This basin holds the molten aluminium, at 720 °C, in a furnace that tilts 30° about its spout's lip to run empty; it must hold at least 1,150 kg below its own top edge. From the rear lower corner of the room that the outer lining leaves, the room is 1,314 mm wide toward the spout, 2,584 long toward the door (49 less at the floor) and 472 high; the lip lies 1,592 forward and 592 up, a spout block 540 wide with its underside at 322 sits in the front wall, centred 1,227 along, and the door's sill is at 2,394 along and 622 up. Ingots are pushed in over the sill, and 20 are needed a year.

Metal must not soak in, so I use a non-wetting castable with 80% alumina. It is poured in place round a former of the bath, with no joints in it. Floor and walls are at least 150 mm thick.

To drain at 30°, the floor must rise to the lip by less. A 28° ramp starts 761 mm from the rear and points at the lip, which leaves 2° of fall at full tilt. Along the front wall there is no fall toward the spout, so a film of metal may need raking.

At the door end the floor rises at 43° from 1,892 along, in line with the sill, so that ingots slide in rather than drop.

The basin holds about 545 litres below its top, or 1,290 kg. The front wall leaves a pocket for the spout block.

The part in build123d (millimetres):

```python
"""Hearth.

x runs toward the spout, y toward the door and z up, from the outer rear lower corner of the furnace's shell.
The brief's corner of the room lies at (158, 158, 258)."""

import math
from functools import cache
from build123d import *

def tan(degrees):
    return math.tan(math.radians(degrees))


SHELL_W, SHELL_L, SHELL_H, SHELL_Z, PLATE = 1630, 2900, 1580, 520, 8
KNEE_Z = 300
SLOPE = 30
FLOOR_BEAM_H = 100
FLOOR_Z = FLOOR_BEAM_H + PLATE
INNER_W = SHELL_W - 2 * PLATE
MID_Y = 1385  # the spout's middle
PIVOT_X, PIVOT_Z = 1750, 1370
LIP_Z = PIVOT_Z - SHELL_Z
BOARD_T = 80
SAFETY_T = 70
WALL_T = 300
SLAG_Z = 730
SILL_Z = 880
RAMP, DOOR_RAMP_Y = 28, 2050  # the hearth rises to the lip by less than the tilt
SPOUT_W = 340
SPOUT_Z0 = 680
SPOUT_Z1 = 1020
SPOUT_STEP, SPOUT_STEP_TOP = 50, 960  # the block steps out in each layer of the lining, so that no joint runs through


def block(low, high, mode=Mode.ADD):
    with Locations(low):
        Box(*(Vector(high) - Vector(low)), align=Align.MIN, mode=mode)


def side_outline(inset, bottom, top, start):
    """The body seen along x, so far inside the door wall's outer face."""
    end, knee = SHELL_L - inset, KNEE_Z + inset * tan(SLOPE / 2)
    return [(start, bottom), (end - (knee - bottom) * tan(SLOPE), bottom), (end, knee), (end, top), (start, top)]


CHAMBER_X0, CHAMBER_X1, CHAMBER_Y1 = PLATE + WALL_T, SHELL_W - PLATE - WALL_T, SHELL_L - PLATE - WALL_T


def room(depth, top):
    """The inside of the shell, so far in from its walls and floor."""
    with BuildPart() as part:
        with BuildSketch(Plane.YZ.offset(PLATE + depth)):
            Polygon(*side_outline(PLATE + depth, FLOOR_Z + depth, top, PLATE + depth), align=None)
        extrude(amount=INNER_W - 2 * depth)
    return part.part


def ramp_z(x):
    return LIP_Z - (PIVOT_X - x) * tan(RAMP)


@cache
def chamber():
    """The bath and the flame's room: the floor rises to the spout and to the door's sill."""
    floor = FLOOR_Z + WALL_T
    with BuildPart() as part:
        with BuildSketch(Plane.XZ):
            Polygon((CHAMBER_X0, floor), (PIVOT_X - (LIP_Z - floor) / tan(RAMP), floor), (CHAMBER_X1, ramp_z(CHAMBER_X1)),
                    (CHAMBER_X1, SHELL_H), (CHAMBER_X0, SHELL_H), align=None)
        extrude(amount=-SHELL_L)
        with BuildSketch(Plane.YZ):
            Polygon((CHAMBER_X0, floor), (DOOR_RAMP_Y, floor), (CHAMBER_Y1 - 40, SILL_Z), (CHAMBER_Y1, SILL_Z),
                    (CHAMBER_Y1, SHELL_H), (CHAMBER_X0, SHELL_H), align=None)
        extrude(amount=SHELL_W, mode=Mode.INTERSECT)
    return part.part


def spout_seat():
    """The stepped part of the spout block that lies in the wall."""
    board = SHELL_W - PLATE - BOARD_T
    with BuildPart() as seat:
        for k, (x, top) in enumerate(((SHELL_W, SPOUT_Z1), (board, SPOUT_STEP_TOP), (board - SAFETY_T, SPOUT_STEP_TOP))):
            half = SPOUT_W / 2 + k * SPOUT_STEP
            block((CHAMBER_X1, MID_Y - half, SPOUT_Z0 - k * SPOUT_STEP), (x, MID_Y + half, top))
    return seat.part


def cut_spout_seat():
    add(spout_seat(), mode=Mode.SUBTRACT)


with BuildPart() as hearth:
    add(room(BOARD_T + SAFETY_T, SLAG_Z))
    add(chamber(), mode=Mode.SUBTRACT)
    cut_spout_seat()

result = hearth.part
```
